- Closes one side of a large hinged lid, between its bent skin and the machine housing that it shuts over.
- Datum: front face of the housing (y), floor (z), seen from the side.
- Inside of the skin: top at z = 1113.5, nose at y = -18.5, a 68.5 radius between them, a rear fold at y = 982 and a bottom fold at z = 791.5.
- Housing: top at z = 1095, front at y = 0, joined by a 50 mm radius.
- Rubber studs carry the shut lid, so this part must never touch the housing. A flat bar inside the lid has its underside at z = 1097 and joins the part's inner face.
- It must keep stray light and fumes in, and stiffen the skin's open end.
- 600 a year.

The gap to close is a narrow band that turns a corner, so I cut it as one flat L from 1.5 mm DC01 by laser. No bend is needed, and the same plate serves either end.

Its outer edge follows the inside of the skin, including the 68.5 mm radius, and is welded there. That locks the skin's angle between top and nose, which the sheet alone would hold poorly at its open end.

The inner edge decides the running gap. It stays 2 mm above the housing, level with the flat bar's underside, and 1 mm in front of it, with a 50 mm radius at the corner. The band is therefore 16.5 mm high along the top and 17.5 mm wide down the nose. Small 2 mm radii at the folds let it seat fully. It is powder-coated with the lid.

The model, in build123d:

```python
"""Lid cheek."""

from build123d import *

TOP = 1095
CORNER_R = 50
SKIN = 1.5
BEND_R = 2  # inside the lid skin's rear and bottom folds
PROUD = 20
CROWN = TOP + PROUD
HINGE_Y = 985
HINGE_GAP = 1.5
NOSE_FOOT = 790
BUMPER_T = 2


def outline(*corners):
    """A sketch through corners (u, v); a third number rounds that corner."""
    with BuildSketch() as sketch:
        Polygon(*[c[:2] for c in corners], align=None)
        for c in corners:
            if len(c) > 2:
                fillet(sketch.vertices().sort_by_distance((c[0], c[1], 0))[0], c[2])
    return sketch.sketch


rear, front, high, low = HINGE_Y - HINGE_GAP - SKIN, SKIN - PROUD, CROWN - SKIN, NOSE_FOOT + SKIN
with BuildPart() as cheek:
    with BuildSketch(Plane.YZ):
        add(outline((rear, TOP + BUMPER_T), (rear, high, BEND_R), (front, high, CORNER_R + PROUD - SKIN), (front, low, BEND_R), (-1, low), (-1, TOP + BUMPER_T, CORNER_R)))
    extrude(amount=SKIN / 2, both=True)

result = cheek.part
```
